This housing holds a robot elbow's drive at the end of the upper arm. 120 a year, IP54.

Take z from its front face along the elbow's axis. A gear of Ø169.9 slides in from the front with its motor's carrier behind it; the carrier's rim seats at z = 69, with twelve M6 screws and a 6 mm dowel on Ø158. The motor behind it is Ø138, and a Ø150 board, fitted from the rear, lies at z = 198. A lip seal, Ø172 x 4, sits in the mouth. A Ø190 cap closes the rear on a plane tilted by 18° that crosses the axis at z = 162, highest on the arm's side.

The arm joins squarely at z = 82. Its shoulder, Ø132, is 148 mm from the axis. From there outward, a clamp needs a Ø94 neck for 4.5 mm, then a Ø102 lip to 9.5, with a Ø72 pilot bore and two 6 mm dowels on Ø83. A 20 x 30 plug must pass inside.

Brake stops load it with 1,210 N·m.

Two hollow barrels meet here in a T. Milled from solid, most of the block would be chips, and 120 a year don't pay for a die. I sand-cast it in A356 round a single core, harden it to T6, and then machine only the seats, the rim and the port.

The gear bore is Ø170, which leaves 10 mm of wall where the gear's load enters. The carrier's rim seats on a shelf 16 mm thick, from z = 69 to 85, tapped right through for the M6 screws. Its Ø141 throat lets the motor past. Behind the shelf the room opens to Ø180, with 5 mm walls, which leaves 21 mm round the motor for the wires. The board lies beyond the rim, which ends at z = 193 at its highest, and so in the cap.

A window of 70 x 45 mm behind the shelf leads plug and wires into the port; its corners are rounded by 15 mm. The port also has 5 mm walls, but its floor thickens from 8 to 14 mm behind the shoulder, where the clamp pulls. A 10 mm blend eases the crease between the barrels.

The model, in CadQuery:

```python
"""Elbow housing."""

from math import cos, radians, sin, tan
import cadquery as cq

DRILL_POINT = 118
LEAD = 0.5  # lead-in chamfer
DOWEL_PLAY = 0.03  # a dowel's hole is reamed under its size in one piece, and over it in the other
REAM_SHORT = 0.5  # a reamer stops short of a blind hole's floor
UP, OUT = (0, 0, 1), (1, 0, 0)


def polar(radius, angle, z=0):
    return (radius * cos(radians(angle)), radius * sin(radians(angle)), z)


def chamfered(corners):
    """The points of a half section whose corners are (diameter, z) or (diameter, z, chamfer), as (radius, z)."""
    points, out = [cq.Vector(c[0] / 2, c[1]) for c in corners], []
    for k, (corner, p) in enumerate(zip(corners, points)):
        beside = (points[k - 1], points[(k + 1) % len(points)])
        out += [p + (q - p).normalized() * corner[2] for q in beside] if len(corner) > 2 else [p]
    return [(p.x, p.y) for p in out]


def turned(corners, point=(0, 0, 0), way=UP):
    """A half section revolved about the axis through point along way."""
    across = OUT if way == UP else UP
    plane = cq.Plane(origin=point, xDir=across, normal=cq.Vector(across).cross(cq.Vector(way)))
    return cq.Workplane(plane).polyline(chamfered(corners)).close().revolve(360, (0, 0, 0), (0, 1, 0))


def drill_tip(d):
    return d / 2 / tan(radians(DRILL_POINT / 2))


PORT_DOWELS = (30, 180)
SEAM_SLANT = 18
MOUTH = 2
OUTPUT_SEAL = 4
ZERO_MARK = (2, 0.3)

# joint
d, wall, nose, length, seam = 190, 5, 4, 222, 162
gear_d, head_room, throat, shelf = 170, 170, 141, (69, 85)
gear_pcd, gear_screw, gear_count = 158, 6, 12
width, z0, z1 = 70, 90, 135  # cable window

# port
port_d, tip, neck, pilot, bore = 132, 102, 94, 72, 66
groove, face, pilot_reach, floor = 4.5, 9.5, 5, (8, 14)
dowel = (6, 16)
port_z, reach, blend = 82, 148, 10

# The outside of a T-shaped housing, up to the port's shoulder.
barrel = cq.Workplane(cq.Plane(origin=(0, 0, 0), xDir=(0, -1, 0), normal=UP)).circle(d / 2).extrude(length)
above_seam = (
    cq.Workplane("XY")
    .transformed(offset=(0, 0, seam), rotate=(0, -SEAM_SLANT, 0))
    .rect(2 * d, 2 * d)
    .extrude(length)
)
port = cq.Workplane(cq.Plane(origin=(0, 0, port_z), xDir=UP, normal=OUT)).circle(port_d / 2).extrude(reach)
piece = (
    barrel.faces("<Z").edges().fillet(nose)
    .cut(above_seam)
    .union(port)
    .edges("%BSPLINE").fillet(blend)
)

# From the shoulder's rim over the square lip to the floor of the pilot's bore.
pilot_floor = face - pilot_reach - 1
hub = turned(
    [
        (bore, 0), (neck, 0), (neck, groove), (tip, groove), (tip, face, LEAD),
        (pilot, face, 0.8), (pilot, pilot_floor), (bore, pilot_floor),
    ],
    (reach, 0, port_z),
    OUT,
)
piece = piece.union(hub)

# The hollow of a port that runs along x: thin walls, and a heavier floor under the hub.
room = port_d - 2 * wall
port_room = turned(
    [
        (0, 0), (room, 0), (room, reach - floor[1], 2), (bore, reach - floor[0]),
        (bore, reach + face), (0, reach + face),
    ],
    (0, 0, port_z),
    OUT,
).cut(barrel)

window = (
    cq.Workplane("YZ", origin=(0, 0, (z0 + z1) / 2))
    .rect(width, z1 - z0)
    .extrude(d / 2 + 1)
    .edges("|X").fillet((z1 - z0) / 3)
)

# Seal seat, gear bore, shelf and motor room
room, seat = d - 2 * wall, head_room + MOUTH
joint_room = turned(
    [
        (0, 0), (seat + 2 * LEAD, 0), (seat, LEAD), (seat, OUTPUT_SEAL), (head_room, OUTPUT_SEAL, 0.3),
        (gear_d, shelf[0]), (throat, shelf[0]), (throat, shelf[1]), (room, shelf[1], 2),
        (room, length), (0, length),
    ]
)
piece = piece.cut(port_room).cut(window).cut(joint_room)

# DOWELS
dowel_d, core, depth = dowel[0] + DOWEL_PLAY, dowel[0] - 0.2, dowel[1] / 2 + 1
dowel_hole = [
    (0, 0.3), (dowel_d, 0.3), (dowel_d, REAM_SHORT - depth), (core, REAM_SHORT - depth),
    (core, -depth), (0, -depth - drill_tip(core)),
]
port_frame = cq.Plane(origin=(reach, 0, port_z), xDir=UP, normal=OUT)
for angle in PORT_DOWELS:
    place = port_frame.toWorldCoords(polar((pilot + neck) / 4, angle, face))
    piece = piece.cut(turned(dowel_hole, place, OUT))

# GEAR SCREWS
gear_screws = (
    cq.Workplane("XY", origin=(0, 0, shelf[0]))
    .polarArray(gear_pcd / 2, 180 / gear_count, 360, gear_count)
    .circle(gear_screw / 2)
    .extrude(shelf[1] - shelf[0])
)
cartridge_dowel = (
    cq.Workplane("XY", origin=(0, 0, shelf[0]))
    .center(-gear_pcd / 2, 0)
    .circle(dowel_d / 2)
    .extrude(shelf[1] - shelf[0])
)
piece = piece.cut(gear_screws).cut(cartridge_dowel)

# The marks on housing and output flange meet where the joint is mastered, the elbow's with the arm straight
mark_d, mark_depth = ZERO_MARK
zero_mark = turned(
    [(0, 0.3), (mark_d, 0.3), (mark_d, -mark_depth), (0, -mark_depth - drill_tip(mark_d))],
    (-d / 2, 0, 2 * nose),
    (-1, 0, 0),
)
piece = piece.cut(zero_mark)

result = piece
```
